Where a 63 A, 250 V AC contactor makes and breaks its current, pairs of these facing pieces take the arc. Each pole has two pairs in series, opening 1.5 mm each, which makes 1.6 million pieces a year for two poles. One of each pair sits on a flat copper bridge 7.5 mm wide, centred 3 mm from its end, and the other on a flat copper strip 8 mm wide, centred 3.2 mm from its end. After they touch, the carrier moves on by 1.4 mm and the spring force on a bridge reaches 6.9 N, so a pair is pressed with 6.9 / 2 = 3.45 N. They must not weld together when switching 25 A motors.

Bare copper would burn and weld under the arc, so only the touching spots get contact material. Silver with tin oxide conducts well and resists welding. It is pressed from powder and sintered, which gives a finished disc without cutting waste at 1.6 million a year.

A round disc needs no alignment about its axis when it is welded on. At 5 mm across it stays 0.5 mm inside the bridge's end and 1.25 mm inside its sides. The back is flat for welding to the copper, and the front edge has a 0.25 mm chamfer. With silver and tin oxide right through, the oxide would keep the back from welding soundly to copper, and the disc could come off in service. So the rear 0.2 mm of its 1 mm is fine silver, pressed and sintered together with the rest.

The thickness is 1 mm. As a pair wears, it uses up the carrier's 1.4 mm of further travel. In front of their fine silver the two discs together have 2 × 0.8 = 1.6 mm of contact material, so that travel runs out before the contact material does, and more thickness would be wasted.

CAD program (build123d, mm):

```python
"""Contact tip."""

from build123d import *

ADD = Mode.ADD
TIP_D = 5
TIP_T = 1  # the rear 0.2 is fine silver, which welds to the copper


def facing(x, y=0, z=0):
    """The sketch plane at x[0] that looks toward x[1]."""
    return Plane((x[0], y, z), x_dir=(0, 1, 0), z_dir=(x[1] - x[0], 0, 0))


def peg(x, y, z, d, mode=ADD, draft=0):
    """A peg or hole that narrows from x[0] to x[1]."""
    with BuildSketch(facing(x, y, z)) as sketch:
        Circle(d / 2)
    return extrude(sketch.sketch, abs(x[1] - x[0]), taper=draft, mode=mode)


d = TIP_D
t = TIP_T

with BuildPart() as tip:
    peg((0, t), 0, 0, d)
    chamfer(tip.edges().sort_by(Axis.X)[-1], t / 4)

result = tip.part
```
